Two lugs, front and rear, hold a stainless vacuum chamber on its frame; that makes 40 a year. Together they carry about 200 kg, but a seized pump sets the size.

Measure from the chamber's upright axis. The shell is Ø381 mm outside, with a wall of 4 mm. Each lug lies on a level aluminium bridge, 152 mm wide, which reaches from 195 to 249 mm. The bridge has two M10 threads at 206 mm, 43 mm to either side of the centre line.

A seizing rotor twists the chamber about a level axis that runs from front to rear, with 4.4 kN m. Each lug takes half, so one of its screws is pulled with 4,400 / (2 × 0.086) = 25.6 kN. The lug may bend then, but the chamber must not come off. The chamber is baked at 120 °C, and some play is needed to line it up.

In a crash the shell pulls one half of the lug with 25.6 kN, about 20 mm from the screw, and tries to bend it there. That half is 75 mm wide, or 64 mm beside the screw's hole, and in 12 mm plate it sees 25,600 × 20 / (64 × 12² / 6) = 333 MPa. That is past the yield of 304L but below its tensile strength of about 500, so the plate may bend and should still hold. Plate of 10 mm would reach 480 MPa, which leaves almost nothing. This remains to be tested.

The shell is the weaker side. To hold the lug level, the 4 mm wall above and below it would see 25,600 × 20 / (2 × 75 × 4² / 6) = 1,280 MPa, so it gives way and the lug tips on its outer edge. If that edge lay only 10 mm beyond the screws, the pull on a screw could rise to 25.6 × (20 + 10) / 10 = 77 kN, and a stainless M10 of class 70 breaks at about 41 kN. It lies 42 mm beyond them, so the pull is at most 25.6 × (20 + 42) / 42 = 38 kN. That is still too near 41, so whoever chooses the screws is asked for class 10.9, which holds 60 kN.

The lug is 150 mm wide and reaches 248 mm from the axis, which keeps it 1 mm inside the bridge's edges. The rear one passes 1 mm below a gauge's flange. Its inner edge is an arc of Ø381 that lies against the shell over the full width, for a long weld. 304L is the shell's own material.

The Ø11 holes leave 0.5 mm round each M10 screw to line up the chamber. A laser cuts the outline, as the arc costs nothing extra there, and the holes are drilled.

The model, in CadQuery:

```python
"""Chamber lug."""

import cadquery as cq

CLEAR = {2: 2.4, 3: 3.4, 4: 4.5, 5: 5.5, 6: 6.6, 8: 9, 10: 11}
LUG_W, LUG_T, LUG_REACH, LUG_SCREWS = 150, 12, 248, [(-43, -206), (43, -206)]  # in a crash it tips on its outer edge, far beyond the screws
SHELL_D = 381

shell = cq.Workplane("XY").circle(SHELL_D / 2).extrude(LUG_T)
screws = cq.Workplane("XY").pushPoints(LUG_SCREWS).circle(CLEAR[10] / 2).extrude(LUG_T)

result = (
    cq.Workplane("XY")
    .moveTo(0, 40 - LUG_REACH)
    .rect(LUG_W, 80)
    .extrude(LUG_T)
    .edges("|Z")
    .fillet(3)
    .cut(shell)
    .cut(screws)
)
```
